Needed: the front half of the cover round a robot's neck. It turns with the head, hides the tilt drive and must not pinch fingers. A rear half meets it at the plane of the turning axis.

Heights are from the tilt axis, which crosses the turning axis.

- Below stands a fixed, glossy black ring: outer radius 110 mm, top at −124 mm, with an inner lip of 104.8 mm radius up to −121 mm. Colour and gloss must match.
- Mounting faces: x ±52 mm, 72 mm ahead of the axis, at −109 mm, screwed from behind.
- The head tips 5° down to 40° up. Its underside comes down to about −49 mm in the middle and −73 mm at 94 mm ahead.
- The head's opening is 120 mm wide, with a radius of 65 mm about the tilt axis.
- Drive parts inside sweep a radius of 41 mm, out to x ±51 mm.
- The yoke that carries them, its motor and its pinion come up through the neck's top, as far as 22 mm ahead of the turning axis and x ±49 mm.
- Inside the head, the underside of a floor plate lies 37 mm from the tilt axis. With the head level it slopes 43° down to the front.
- Gaps to the head: 25 mm, or too narrow for a finger.

300 a year.

Polycarbonate dyed black from a polished mould matches the ring below without paint and takes knocks from hands. The wall is 2.4 mm and the part is pulled straight to the front.

The barrel starts 0.8 mm over the fixed ring at the parting and, through its draft, 2 mm over it at the front. It passes outside the ring's lip, which is 3 mm high, so no level gap opens inward. Its top lies 74 mm under the tilt axis at the parting and falls 17° to the front. That keeps 25 mm free under the head. A level top would leave about 1 mm at 94 mm ahead.

From the top rises a trough with a radius of 62 mm, 114 mm wide, which reaches into the head's opening. The gap there is 3 to 5 mm, too narrow for a finger, and the drive parts inside clear the wall. A throat, whose face lies 25 mm ahead of the turning axis, joins the trough to the top and clears the yoke by 0.6 mm. The trough's front edge ends 16 mm under the tilt axis, 3 mm clear of the head's floor plate at 5° down.

Two bosses with 2.8 mm holes take tapping screws. Along the barrel's side edges a tongue about 1 mm thick lines up the rear half and closes the seam to light. Where walls meet, inside corners have a 1.2 mm radius.

Plain roots would not do for the two bosses. Polycarbonate cracks at a sharp corner, and the bosses' walls grow to 2.5 mm, as thick as the skin, so sink marks would show in the gloss. So a groove 1.5 mm wide, with corner radii of 0.4 mm, runs round each root. It is 0.8 mm deep along the pull, which is 0.4 to 0.7 mm square to the sloping wall, and the screw hole goes as deep. At least 1.7 mm of skin stays, about 70%, as is usual round a thick boss. This lessens the sink but can't rule out a faint mark in black gloss. An insert in the mould therefore forms each boss, and can be changed if the first mouldings show one.

The model, in CadQuery:

```python
"""Neck front. z is the turning axis and -y the front; heights are from the floor, with the tilt axis at z = 885."""

import math
import cadquery as cq

TRIM_WALL = 2.4
CORNER_R = 1.2  # inside a corner where two moulded walls meet; its outside has one wall more
NECK_R, NECK_TOP_R, NECK_FOOT, NECK_WAIST = 111, 101, 703, 755
RING_TOP = 761
RING_GAP = 0.8
DECK_Z, DECK_FALL, DECK_EDGE = 811, 17, 10
KNUCKLE_R, KNUCKLE_HALF, KNUCKLE_LIP, LIP_LEAN, THROAT = 62, 57, -16, 3, 25  # trough under the tilt axis
TILT_Z = 885
BOSS_D, PILOT_D = 7, 2.8  # moulded bosses for 3.5 tapping screws
ROOT_GROOVE = (1.5, 0.8, 0.4)  # round a boss's root: width, depth along the pull, radius of its corners
PLATE_T = 6
NECK_Z = 735
PAN_Z = NECK_Z + PLATE_T
PAN_FLANGE = (48, 5, 6)
GEAR_T = 8
GEAR_HUB = 3
GEAR_Z = PAN_Z + PAN_FLANGE[1] + PAN_FLANGE[2]
TABLE_Z = GEAR_Z + GEAR_T + GEAR_HUB
TABLE_EARS, TABLE_RISE = (52, -72), 13


def sin(a):
    return math.sin(math.radians(a))


def cos(a):
    return math.cos(math.radians(a))


def tan(a):
    return math.tan(math.radians(a))


def rod(d, start, end, d_end):
    return cq.Workplane(obj=cq.Solid.makeCone(d / 2, d_end / 2, (end - start).Length, start, end - start))


def above(at, gap=0):
    """All that lies over a plane."""
    return cq.Workplane(at).workplane(offset=gap).rect(800, 800).extrude(300 - gap)


def boss(tip, way, d=BOSS_D, bore=PILOT_D, length=40):
    """A drafted tube from its tip into the wall."""
    flare = 2 * length * tan(0.6)
    return rod(d, tip, tip + way * length, d + flare).cut(rod(bore, tip - way, tip + way * (length + 1), bore - flare))


def relieved(room, tips, way):
    """The room less its bosses. A groove with rounded corners lies in the wall round each root, and the boss's hole goes as deep."""
    wide, deep, r = ROOT_GROOVE
    sunken = room.translate(way * deep)
    outer = BOSS_D / 2 + 0.2 + wide  # by its draft a boss's radius is 0.2 larger at the root
    bed = sunken.shells().val()
    rest = room
    for tip in tips:
        rest = rest.union(sunken.intersect(rod(2 * outer + 0.2, tip + way * 10, tip + way * 40, 2 * outer - 0.4)))
    for tip in tips:
        rest = rest.cut(boss(tip, way))

    def in_corner(edge):
        p = edge.positionAt(0.5)
        off = min((p - tip).cross(way).Length for tip in tips)
        if min(abs(off - outer), abs(off - outer + wide)) >= 0.1:
            return False
        return bed.distance(cq.Vertex.makeVertex(p.x, p.y, p.z)) < 0.01

    return rest.edges().filter(in_corner).fillet(r)


def neck_line(wall=0):
    radius, top_radius, top = NECK_R - wall, NECK_TOP_R - wall - 5, DECK_Z + 36
    lean = math.degrees(math.atan2(radius - top_radius, top - NECK_WAIST))
    reach = (150 - wall) * tan(lean / 2)
    return (
        cq.Workplane("XZ")
        .moveTo(0, NECK_FOOT - 8 - wall)
        .lineTo(radius, NECK_FOOT - 8 - wall)
        .lineTo(radius, NECK_WAIST - reach)
        .tangentArcPoint((radius - reach * sin(lean), NECK_WAIST + reach * cos(lean)), relative=False)
        .lineTo(top_radius, top)
        .lineTo(0, top)
        .close()
    )


def tongue(wall):
    """The inner half of a wall, standing out of its rim."""
    rim = neck_line().val()
    count = round(rim.Length() / 4)  # points about 4 apart
    points = [rim.positionAt(k / count) for k in range(count)]
    line = [p for p in points if p.x > NECK_TOP_R and RING_TOP - 6 < p.z < DECK_Z - DECK_EDGE]
    start, end = line[3], line[-3]
    way = cq.Vector(0, 1, 0)
    ahead = (end - start).normalized()
    inward = ahead.cross(way)
    sections = []
    for h in (-0.8, 1.6 * wall):
        outer, inner = 0.48 * wall + h * tan(2.5), wall - 0.22 - h * tan(0.6)
        draft = ahead * ((h + 0.8) * tan(2.5))
        a, b = start + draft + way * h, end - draft + way * h
        corners = [a + inward * outer, b + inward * outer, b + inward * inner, a + inward * inner]
        sections.append(cq.Wire.makePolygon(corners, close=True))
    return cq.Workplane(obj=cq.Solid.makeLoft(sections, True))


def neck_body(wall=0):
    """Half of the neck, about the pan axis: barrel, throat, and the trough round which the head rocks."""
    half = cq.Workplane("XZ", origin=(0, wall / 2, 800)).rect(400, 400).extrude(200 + wall / 2)
    deck = cq.Plane(origin=(0, 0, DECK_Z), xDir=(1, 0, 0), normal=(0, -sin(DECK_FALL), cos(DECK_FALL)))
    barrel = (
        neck_line(wall)
        .revolve(360, (0, 0, 0), (0, 1, 0))
        .rotate((0, 0, 0), (0, 0, 1), 90)
        .cut(above(deck, -wall))
    )
    barrel = barrel.faces(">Z").edges().fillet(DECK_EDGE - wall).intersect(half)

    drum = cq.Workplane("YZ", origin=(-80, 0, TILT_Z)).circle(KNUCKLE_R - wall).extrude(160)
    throat = cq.Workplane("XY", origin=(0, wall - THROAT, DECK_Z - 20)).box(
        160, THROAT - wall + 10, TILT_Z - DECK_Z + 20, centered=(True, False, False)
    )
    back, front = KNUCKLE_HALF - wall + 20 * tan(1), KNUCKLE_HALF - wall - 100 * tan(1)
    width = (
        cq.Workplane("XY", origin=(0, 0, 700))
        .polyline([(-back, 20), (-front, -100), (front, -100), (back, 20)])
        .close()
        .extrude(300)
    )
    trough = (
        drum.union(throat)
        .edges("|X")
        .edges(cq.selectors.NearestToPointSelector((0, wall - THROAT, TILT_Z - KNUCKLE_R)))
        .fillet(CORNER_R + wall)
        .intersect(width)
        .intersect(half)
    )

    def on_flank(edge):
        c = edge.Center()
        return abs(c.x) > KNUCKLE_HALF / 2 and c.y < -THROAT / 2 and c.z > DECK_Z - 19

    trough = trough.edges().filter(on_flank).fillet(CORNER_R + TRIM_WALL - wall)

    def on_deck(edge):
        c = edge.Center()
        return (
            abs(c.x) < KNUCKLE_HALF + 1
            and 1 < -c.y < THROAT + 1
            and abs(deck.toLocalCoords(c).z + wall) < 0.01
        )

    return barrel.union(trough).edges().filter(on_deck).fillet(CORNER_R + wall)


def over_lip():
    """All that lies over the trough's lip, which rises toward the parting."""
    return above(
        cq.Plane(
            origin=(0, -KNUCKLE_R, TILT_Z + KNUCKLE_LIP),
            xDir=(1, 0, 0),
            normal=(0, -sin(LIP_LEAN), cos(LIP_LEAN)),
        )
    )


def make_neck_front():
    way, (x, y) = cq.Vector(0, -1, 0), TABLE_EARS
    foot = cq.Plane(origin=(0, 0, RING_TOP + RING_GAP), xDir=(1, 0, 0), normal=(0, -sin(0.6), -cos(0.6)))
    tips = [cq.Vector(s * x, y, TABLE_Z + TABLE_RISE) for s in (1, -1)]
    room = relieved(neck_body(TRIM_WALL), tips, way)
    rib = tongue(TRIM_WALL)
    whole = neck_body().union(rib).union(rib.mirror("YZ"))
    return whole.cut(room).cut(over_lip()).cut(above(foot))


result = make_neck_front()
```
